We need the tightening bolt for a quick-release pipe clamp, 50,000 a year. Its thread is 1/4-28 UNF, for 7/16 in nuts.

Distances run from the centreline of its head. The head pulls against a flat wall with a 6.8 mm slot for the shank. The wall is flat for 18.6 mm across, between cheeks 22.6 mm apart, and its tilt to the bolt varies from about 8 to 17 degrees in use. A separate sleeve of 0.8 mm sheet, with an 8.4 mm hole for the shank, will be closed round the head to stop it turning.

The shank slides through a 7 mm bore and then a 6.6 mm hole in the nuts' seat. The nuts' seat lies 67 mm out when the clamp is slack and 47 mm when fully tight. Two nuts, 13.2 mm high together, must stay fully on at the slack end.

Tension is 4.7 kN, and 6.8 kN if someone greases the thread. The joint runs at 350 °C, in salt.

Because the wall's tilt changes, the head is a round cross bar, which bears equally well at any angle. It is 7 mm in diameter and 21 mm long, so it spans the flat and fits between the cheeks.

Half the pull acts about 6.7 mm out on each arm. That gives at most 470 MPa of bending, or 680 MPa at 6.8 kN. I therefore choose 431 stainless, hardened and tempered to 35 HRC, good for about 800 MPa. 420 would be as strong, but rusts and pits much sooner in salt. The thread sees 200 and 290 MPa. A 1 mm radius relieves the neck.

Length follows from the slack position: 67 + 13.2 = 80.2 mm, so 80.5 mm. The thread covers the last 54 mm and runs 20 mm past the tight seat.

Turning the T from 21 mm bar would waste nearly nine tenths of it. Instead a bar's end is upset and forged to a T, which parts in one plane. It is then annealed, turned, threaded, hardened and passivated.

The part in FreeCAD (millimetres):

```python
"""T-bolt. The head's middle is the origin, its arms lie along x, the shank points to -z."""

import FreeCAD as App
import Part
from FreeCAD import Vector

BOLT_D = 6.35
BOLT_L = 80.5
BOLT_TIP = 0.6
HEAD_D, HEAD_L, HEAD_END_R, HEAD_FILLET = 7, 21, 1.5, 1  # a solid round cross bar that fills the sheet sleeve closed round it

head = Part.makeCylinder(HEAD_D / 2, HEAD_L, Vector(-HEAD_L / 2, 0, 0), Vector(1, 0, 0))
head = head.makeFillet(HEAD_END_R, [e for e in head.Edges if isinstance(e.Curve, Part.Circle)])
shank = Part.makeCylinder(BOLT_D / 2, BOLT_L, Vector(0, 0, -BOLT_L))

result = head.fuse(shank)
result = result.makeFillet(
    HEAD_FILLET, [e for e in result.Edges if isinstance(e.Curve, Part.BSplineCurve)]
)
tip = min(result.Edges, key=lambda e: e.CenterOfMass.z)
result = result.makeChamfer(BOLT_TIP, [tip])

Part.show(result)
```
